Where a removable 2 mm cover meets a fixed 2 mm side panel on a cabinet, there is a 1.5 mm vertical seam, and something has to back it so that dust stays out and the panel's free edge doesn't give when someone pushes on it with 100 N. The two sheets' inner faces are level with each other and flat from 4 to 834 mm above the deck; above that the cover turns inward under the roof. The cover must lift straight off outward, while the side panel stays for good and can be welded. Each cabinet has four such seams, so 1,200 pieces a year.

A flat strip would cover the seam but hardly stiffen it. Bending one edge inward makes an angle of 34 x 18 mm from 2 mm sheet, and raises its second moment of area from about 23 to 2,440 mm⁴. With 100 N at mid-height and its ends held, it gives about 2.3 mm, with no more help from the panel than that the welds keep it from bending sideways; quite free, it would give about 3.6 mm.

The 34 mm face is centred on the seam, so about 16 mm lies behind each sheet. One half is spot-welded to the side panel, and the cover just rests on the other. The bent leg is on the welded side, out of the way of the opening.

It is 828 mm long, which keeps each end 1 mm short of the bends. DC01 bends and spot-welds well, and the piece is coated with the cabinet.

CAD program (build123d, mm):

```python
"""Seam post. Spot-welded behind a side's edge, which it stiffens; the cover laps on it.
x runs from the seam's middle toward the side panel, y along the seam from mid-length, 419 mm above the deck, and z inward from the sheets' inner faces."""

from math import radians, tan
from build123d import *

DECK = 15
BEAM_H = 150
DECK_Z = BEAM_H + DECK
SHEET, BEND_R = 2, 2
CAB_TOP = 1005
SEAM_POST = (34, 18)  # an angle behind each of the covers' seams


def outline(points):
    """A face with these corners, whichever way round they run."""
    turning = sum(a[0] * b[1] - b[0] * a[1] for a, b in zip(points, [*points[1:], points[0]]))
    return Sketch([Face(Wire.make_polygon(points if turning > 0 else points[::-1]))])


def edge_plane(a, b):
    """At a, on the edge a to b of a sheet that lies left of it: x outward, y up, z back along the edge."""
    along = (Vector(*b) - Vector(*a)).normalized()
    return Plane(origin=(*a, 0), x_dir=(along.Y, -along.X, 0), z_dir=-along)


def bend(a, b, angle):
    """The bend on that edge: up for a positive angle."""
    plane = edge_plane(a, b)
    strip = Face(Wire.make_polygon([(*a, 0), (*b, 0), (*b, SHEET), (*a, SHEET)]))
    centre = SHEET + BEND_R if angle > 0 else -BEND_R
    return Solid.revolve(strip, abs(angle), Axis((*a, centre), plane.z_dir * (1 if angle > 0 else -1)))


def leg_plane(a, b, angle):
    """The underside of the leg beyond that bend: x outward from the bend, y along the edge from a."""
    centre = SHEET + BEND_R if angle > 0 else -BEND_R
    return Plane(Location(edge_plane(a, b)) * Pos(0, centre) * Rot(0, 0, angle) * Pos(0, -centre) * Rot(-90, 0, 0))


def setback(angle):
    """From the outside corner of a bend to where it begins."""
    return (BEND_R + SHEET) * tan(radians(abs(angle) / 2))


def flange(a, b, angle, height):
    """A bend with a plain leg, so high outside."""
    leg = Solid.make_box(height - setback(angle), (Vector(*b) - Vector(*a)).length, SHEET, leg_plane(a, b, angle))
    return [bend(a, b, angle), leg]


SIDE_LOW = DECK_Z + setback(90)
SIDE_TOP = CAB_TOP - SHEET - setback(90)

x, y = SEAM_POST[0] / 2, (SIDE_TOP - SIDE_LOW) / 2 - 1
a, b = (x - setback(90), -y), (x - setback(90), y)
with BuildPart() as post:
    extrude(outline([(-x, -y), a, b, (-x, y)]), SHEET)
    add(flange(a, b, 90, SEAM_POST[1]))

result = post.part
```
